This is the floor of an RF matching box. Measure x from the case's output side, y from its front and z from its underside; the case is 480 mm long.

The floor fits between side walls at x = 5 and 173, whose M4 screws enter at z = 9, y = 75, 185, 295 and 405. The front and rear panels rest on it with flanges 18 mm deep, at z = 2, threaded M4 at x = 38 and 140, 9 mm from each end.

It carries:
- a control board on M3 supports at x = 69 and 159, y = 125, 200 and 275
- a 230 g supply, M3 at x = 29 and 91, y = 333 and 407, screws entering 2 mm at most
- a mains filter, M4 at x = 35, y = 143 and 197
- M4 earth studs at (80, 85) and (52, 275).

The box stands on this face on the bench. Joints must conduct RF. We need 300 a year.

The floor joins four walls, carries the controls and must conduct at every joint. At 300 a year it is laser-cut and bent from 2 mm aluminium 5052-H32. A conversion coat keeps the joints conductive, where anodising would insulate them.

Two side flanges, 18 mm high, make the sheet a channel and meet the side walls. Their eight holes take clinched M4 nuts, since 2 mm of sheet would hold fewer than three turns of thread. The last 18 mm at each end stays flat, because the front and rear panels' flanges lie there. Relief slots 3 mm wide end the bends cleanly.

Every screw driven from below has a countersink, so the box stands flat. An M3 x 4 screw, flush in 2 mm of sheet, enters the supply by 4 - 2 = 2 mm, which is its limit. Six 4.2 mm holes take clinched standoffs for the board, and two 4 mm holes take the earth studs.

The part in CadQuery (millimetres):

```python
"""Bottom panel."""

import cadquery as cq

W, L = 175, 480
T, PLATE_T = 2, 5
INSIDE = W - T - PLATE_T
MID = PLATE_T + INSIDE / 2
FLANGE, EDGE = 18, 9
ROW_Y = (75, 185, 295, 405)
END_SCREW_X = (MID - 51, MID + 51)
SINK = {3: 6.3, 4: 8.4}
SINK_HOLE = {3: 3.5, 4: 5.6}
NUT_HOLE = 5.4
STANDOFF_D = 4.2
CONTROL_GRID = (90, 75, 2, 3)
SUPPLY_PITCH = (74, 62)
FILTER_PITCH = 54


def grid(centre, dx, dy, nx=2, ny=2):
    x, y = centre
    return [(x + (i - (nx - 1) / 2) * dx, y + (j - (ny - 1) / 2) * dy)
            for i in range(nx) for j in range(ny)]


def at(places):
    """Places of the product, seen from the panel, which looks down."""
    return [(x - MID, L / 2 - y) for x, y in places]


CONTROL, SUPPLY_AT, FILTER_AT = (114, 200), (60, 370), (35, 170)
EARTH_STUDS = [(80, 85), (52, 275)]
BOTTOM_SCREWS = [(x, y) for y in (EDGE, L - EDGE) for x in END_SCREW_X]
FLOOR_STANDOFFS = grid(CONTROL, *CONTROL_GRID)
FLOOR_SCREWS = grid(SUPPLY_AT, *reversed(SUPPLY_PITCH))  # they may enter the supply by 2 at most
FILTER_SCREWS = grid(FILTER_AT, 0, FILTER_PITCH, 1, 2)


def bent_block(width, height, r):
    """A block standing on the flange ends, with its long upper edges rounded."""
    return (
        cq.Workplane("XY", origin=(0, 0, -FLANGE))
        .box(width, L - 2 * FLANGE, height, centered=(True, True, False))
        .edges("|Y and >Z")
        .fillet(r)
    )


def long_channel():
    """A U with its outer face on z = 0 and a flat tongue at each end."""
    channel = bent_block(INSIDE, FLANGE, 2 * T).cut(bent_block(INSIDE - 2 * T, FLANGE - T, T))
    tongues = (
        cq.Workplane("XY")
        .rarray(1, L - FLANGE, 1, 2)
        .rect(INSIDE, FLANGE)
        .extrude(-T)
    )
    # bend relief
    reliefs = (
        cq.Workplane("XY")
        .rarray(INSIDE, L - 2 * FLANGE, 2, 2)
        .rect(6 * T, 3)
        .extrude(-FLANGE)
        .edges("|Z")
        .fillet(1)
    )
    return channel.union(tongues).cut(reliefs)


nut_holes = (
    cq.Workplane("YZ")
    .pushPoints([(L / 2 - y, -EDGE) for y in ROW_Y])
    .circle(NUT_HOLE / 2)
    .extrude(INSIDE, both=True)
)

panel = (
    long_channel()
    .cut(nut_holes)
    .faces(">Z")
    .workplane(origin=(0, 0, 0))
    .pushPoints(at(FLOOR_STANDOFFS))
    .hole(STANDOFF_D)
    .pushPoints(at(EARTH_STUDS))
    .hole(4)
    .pushPoints(at(BOTTOM_SCREWS + FILTER_SCREWS))
    .cskHole(SINK_HOLE[4], SINK[4], 90)
    .pushPoints(at(FLOOR_SCREWS))
    .cskHole(SINK_HOLE[3], SINK[3], 90)
)

result = panel
```
